A filling machine's table, 18 kg loaded, runs fore and aft on this beam; 120 are needed a year. From the middle of its underside, x forwards and z up, two 15 mm profile rails 460 long lie at y ±31, centred on x 10, with eight M4 screws each at 60 mm pitch; rail and block are 28 high and carry a 106 mm wide plate whose underside is at z 46. A 60 mm stepper (pilot 36, M4 on a 50 square) hangs below x −226.5, and its belt, pulling up to 167 N, returns round an M5 idler at x 231 that must be adjustable. Cross members at x 255 and −143 each offer a 6 mm dowel on the centreline and M5 threads at y ±12. End blocks stand at z 20, with M4 screws at (±251.75, ±33). A switch post needs M3 at x −198 and a 3 mm peg hole at x −193; its 8 mm cable hole is at (−219, 44.5). The deck opening is 110 × 521.

The interfaces repeat along one straight line, so an extruded channel in 6063-T6 gives most of the form: 106 × 45.5 mm, 520 long, with an 8 mm floor and 4 mm walls. The walls end 0.5 mm under the moving plate. Counting them alone, 177 N between supports 398 mm apart bends the beam by about 0.05 mm.

The rail seats are milled at z 18, because 46 − 28 leaves that height. A 2 mm shoulder outside each seat sets the rail straight and sideways.

The motor centres in a 36.1 mm bore through the floor. Its screws enter the 18 mm thick ribs, where there is depth for 8 mm of thread. The idler's slot is 15 × 5.5 mm.

The front fixing screws lie only 5 mm from the end. Their 11.2 mm countersinks break out of the end face by 0.6 mm, which I accept, since most of each cone still bears.

The part in CadQuery (millimetres):

```python
"""Y beam."""

import cadquery as cq

PITCH = {3: 0.5, 4: 0.7}
CLEARANCE = {5: 5.5}
LEAD_IN = 0.5
POINT = 0.3  # height of a 118 degree drill's point, in diameters
DOWEL_D = 6
EDGE_BREAK = 0.3  # on all cut edges that a hand meets; those of milled pieces are chamfered on the machine and drawn sharp


def four(a, b, centre=(0, 0)):
    return [(centre[0] + i * a, centre[1] + j * b) for i in (-1, 1) for j in (-1, 1)]


def row(count, pitch, centre=0):
    return [centre + (k - (count - 1) / 2) * pitch for k in range(count)]


CROSS_YS = (127, 525)

BEAM_W, BEAM_H, BEAM_WALL, BEAM_FLOOR, BEAM_GROOVES = 106, 45.5, 4, 8, (18, 22, 26)
RAIL_Y, RIB_Y, RIB_TOP, SHOULDER_TOP = 31, 22, 18, 20  # each rail lies against a milled shoulder
RAIL_W = 15
RAIL_PITCH = 60
IDLER_SLOT = 15
IDLER_SLACK = 1.5
MOTOR_PITCH = 50
MOTOR_PILOT = 36
SENSOR_LEAD_Y = 44.5
POST_PEG = (5, 0)
Y_AXIS = dict(length=520, motor=-226.5, idler=231, rail_at=10, holes=8, first=-140, block=251.75)
Y_BEAM_Y = 382
Y_BEAM_BOLT = 12
Y_BEAM_SCREWS = [(Y_BEAM_Y - y, s * Y_BEAM_BOLT) for y in CROSS_YS for s in (-1, 1)]
END_BLOCK_BOLT = 33


def blind_tap(d, depth):
    """A blind thread, drilled two pitches deeper."""
    core, deep = d - PITCH[d], depth + 2 * PITCH[d]
    outline = [(0, 0), (d / 2, 0), (d / 2, -depth), (core / 2, -depth), (core / 2, -deep), (0, -deep - POINT * core)]
    return cq.Workplane("XZ").polyline(outline).close().revolve(360, (0, 0, 0), (0, 1, 0)).val()


def mirrored(half):
    """A closed outline from its half on the positive side."""
    return half + [(-a, b) for a, b in reversed(half) if a]


def beam_section():
    half, shoulder = BEAM_W / 2, RAIL_Y + RAIL_W / 2
    grooves = [point for z in BEAM_GROOVES for point in ((half, z - 0.7), (half - 0.7, z), (half, z + 0.7))]
    inside = [(half - BEAM_WALL, BEAM_H), (half - BEAM_WALL, SHOULDER_TOP), (shoulder, SHOULDER_TOP), (shoulder, RIB_TOP), (RIB_Y, RIB_TOP), (RIB_Y, BEAM_FLOOR)]
    return mirrored([(half - EDGE_BREAK, 0), (half, EDGE_BREAK), *grooves, (half, BEAM_H - EDGE_BREAK), (half - EDGE_BREAK, BEAM_H), *inside])


def rail_screws(axis):
    return [(x, s * RAIL_Y) for s in (-1, 1) for x in row(axis["holes"], RAIL_PITCH, axis["rail_at"])]


def motor_screws(x, pitch=MOTOR_PITCH):
    return four(pitch / 2, pitch / 2, (x, 0))


def home_switch(axis):
    return axis["first"] - 58, 0


def home_cable_hole(axis):
    return axis["first"] - 79, SENSOR_LEAD_Y


def top(z):
    """A workplane that looks up at this height."""
    return cq.Workplane("XY", origin=(0, 0, z))


def underside():
    return cq.Workplane(cq.Plane(origin=(0, 0, 0), xDir=(1, 0, 0), normal=(0, 0, -1)))


def beam(axis):
    """The channel extrusion, machined for its rails, motor and idler."""
    rail_tap, block_tap = blind_tap(4, 12), blind_tap(4, 10)
    switch = home_switch(axis)
    peg = (switch[0] + POST_PEG[0], switch[1] + POST_PEG[1])
    pilot = MOTOR_PILOT + 0.1

    channel = (
        cq.Workplane("YZ")
        .polyline(beam_section())
        .close()
        .extrude(axis["length"] / 2, both=True)
        .faces("|X")
        .edges()
        .chamfer(EDGE_BREAK)
    )
    # takes up the belt
    channel = channel.cut(
        top(0)
        .pushPoints([(axis["idler"] - IDLER_SLACK, 0)])
        .slot2D(IDLER_SLOT, CLEARANCE[5])
        .extrude(BEAM_FLOOR)
    )
    return (
        channel
        .copyWorkplane(top(RIB_TOP))
        .pushPoints(rail_screws(axis))
        .cutEach(lambda loc: rail_tap.moved(loc), True)
        .copyWorkplane(top(RIB_TOP))
        .pushPoints(four(axis["block"], END_BLOCK_BOLT))
        .cutEach(lambda loc: block_tap.moved(loc), True)
        .copyWorkplane(top(BEAM_FLOOR))
        .pushPoints([switch, peg])
        .hole(3, BEAM_FLOOR)
        .copyWorkplane(top(SHOULDER_TOP))
        .pushPoints([home_cable_hole(axis)])
        .hole(8, SHOULDER_TOP)
        .copyWorkplane(underside())
        .pushPoints([(axis["motor"], 0)])
        .cskHole(pilot, pilot + 2 * LEAD_IN, 90, BEAM_FLOOR)
        .copyWorkplane(underside())
        .pushPoints(motor_screws(axis["motor"]))
        .hole(3.3, RIB_TOP)
        .copyWorkplane(underside())
        .pushPoints(motor_screws(axis["motor"]))
        .hole(4, 8)
    )


y_beam = (
    beam(Y_AXIS)
    # for ISO 10642
    .copyWorkplane(top(BEAM_FLOOR))
    .pushPoints(Y_BEAM_SCREWS)
    .cskHole(CLEARANCE[5], 2 * 1.12 * 5, 90, BEAM_FLOOR)
    .copyWorkplane(underside())
    .pushPoints([(Y_BEAM_Y - y, 0) for y in CROSS_YS])
    .cskHole(DOWEL_D, DOWEL_D + 2 * LEAD_IN, 90, BEAM_FLOOR)
)

result = y_beam
```
